A toy mouse for children from four needs a left ear that stays on when pulled. Millimetres from nose (x), middle (y, left negative) and floor (z).
- The head's crown under it lies at about z 48 near the openings and falls to 44.2 at (24.6, −20.8); the ear must sit on this surface without a gap.
- Openings in the head: a slot 1.95 (x) × 4.15 (y) at (29.2, −17) and a round hole of 2.55 at (26.4, −13.2). Both end inside on flat pads at z 44.4, with 3 mm free below.
- Room: between the eye and the head's rear seam, x 19 to 33; top below z 65.
- Pull of 90 N in any direction; indoor use, no sharp edges.
- 100,000 a year.

The two openings decide how it holds. A tab of 1.8 × 4 mm fills the slot and a 2.4 mm peg the round hole, so the ear cannot turn. Both are heat staked over the inner pads, with heads 0.8 mm high and 0.7 mm proud all round. If the tab alone took a straight 90 N pull, it would see 12.5 MPa, well within ABS. A sideways pull also bends it and needs a test.

Above the head it is a round cup, 18.8 mm across and 6.4 mm deep, dished toward the nose. The rim is a full round bead 3.6 mm thick, so there is no edge to cut a finger, and the middle is 2.9 mm thick. Its foot is cut to the crown's own surface.

ABS moulds this in one shot and softens cleanly for staking.

CAD program (CadQuery, mm):

```python
"""Left ear."""

from math import comb, cos, pi, radians, sin, tan
import cadquery as cq

SEAM = 17.5
CROWN = 52.8
LENGTH = 122
HALF_WIDTH = 32.5
DRAFT = 1.0
WAIST = (SEAM, 0, LENGTH, HALF_WIDTH, 80, 3.2, 3.2)
UPPER = (WAIST, (32, 0.8, 121.3, 31.9, 80, 3.2, 3.2), (51, 18, 119, 32.5, 80, 3.2, 3.2), (CROWN, 20, 104, 24.5, 80, 3.2, 3), (CROWN, 78, 88, 4, 83, 2, 2))
EAR_AT, EAR_R, EAR_RIM, EAR_DEPTH = (24.6, 20.8, 48), 9.4, 3.6, 6.4
EAR_TAB_AT, EAR_TAB, EAR_PEG_AT, EAR_PEG, EAR_PAD_Z = (29.2, 17), (1.8, 4), (26.4, 13.2), 2.4, 44.4
STAKE_RIM, STAKE_HEIGHT = 0.7, 0.8


def blend(rows, t):
    n = len(rows) - 1
    return [sum(comb(n, i) * t**i * (1 - t) ** (n - i) * row[k] for i, row in enumerate(rows)) for k in range(7)]


def skin_point(rows, t, angle):
    z, nose, tail, half, widest, ahead, behind = blend(rows, t)
    c, s = cos(angle), sin(angle)
    reach, n = (tail - widest, behind) if c > 0 else (widest - nose, ahead)
    k = (abs(c) ** n + abs(s) ** n) ** (-1 / n)
    return cq.Vector(widest + reach * c * k, half * s * k, z)


def skin_ring(rows, t, count=44):
    """A closed curve round the body."""
    points = []
    for i in range(count):
        a = 2 * pi * i / count
        a += 0.2 * sin(2 * a) * (cos(a) < 0) * cos(a)
        points.append(skin_point(rows, t, a))
    return cq.Wire.assembleEdges([cq.Edge.makeSpline(points, periodic=True, parameters=list(range(count + 1)))])


def skin(rows):
    """The solid body above the seam; it runs a little past the seam."""
    start, steps = -0.04, 16
    return cq.Solid.makeLoft([skin_ring(rows, start + (1 - start) * i / steps if i < steps else 1) for i in range(steps + 1)])


def post(at, d, tip, root, draft=DRAFT):
    """An upright round post: d across at the height tip, growing toward root."""
    grown = d / 2 + (root - tip) * tan(radians(draft))
    return cq.Workplane(obj=cq.Solid.makeCone(d / 2, grown, root - tip, cq.Vector(*at, tip)))


def pad(at, size, tip, root, draft=DRAFT):
    """The same with a rectangular section."""
    grow = (root - tip) * tan(radians(draft))
    return (
        cq.Workplane("XY", origin=(*at, tip))
        .rect(*size)
        .workplane(offset=root - tip)
        .rect(size[0] + 2 * grow, size[1] + 2 * grow)
        .loft(ruled=True)
    )


def make_right_ear():
    """A dished cup that stands on the head, on a tab and a peg; built in place."""
    r, bead = EAR_R, EAR_RIM / 2
    head = (EAR_TAB[0] + 2 * STAKE_RIM, EAR_TAB[1] + 2 * STAKE_RIM)
    cup = (
        cq.Workplane("XY", origin=EAR_AT)
        .moveTo(bead, r)
        .threePointArc((0, r - bead), (bead, r - EAR_RIM))
        .spline([(2.9, r - EAR_RIM - 0.8), (3.5, 0)], tangents=[(1, -0.05), (0, -1)], includeCurrent=True)
        .lineTo(EAR_DEPTH, 0)
        .spline([(EAR_DEPTH - 1.1, r - 1.9), (bead, r)], tangents=[(0, 1), (-1, 0.02)], includeCurrent=True)
        .close()
        .revolve(360, (0, 0, 0), (1, 0, 0))
    )
    return (
        cup.cut(cq.Workplane(obj=skin(UPPER)))
        .union(pad(EAR_TAB_AT, EAR_TAB, EAR_PAD_Z, EAR_AT[2] + 2, draft=0.5))
        .union(post(EAR_PEG_AT, EAR_PEG, EAR_PAD_Z, EAR_AT[2] + 1, 0.5))
        .union(pad(EAR_TAB_AT, head, EAR_PAD_Z - STAKE_HEIGHT, EAR_PAD_Z, draft=0))
        .union(post(EAR_PEG_AT, EAR_PEG + 2 * STAKE_RIM, EAR_PAD_Z - STAKE_HEIGHT, EAR_PAD_Z))
    )


result = make_right_ear().mirror("XZ")
```
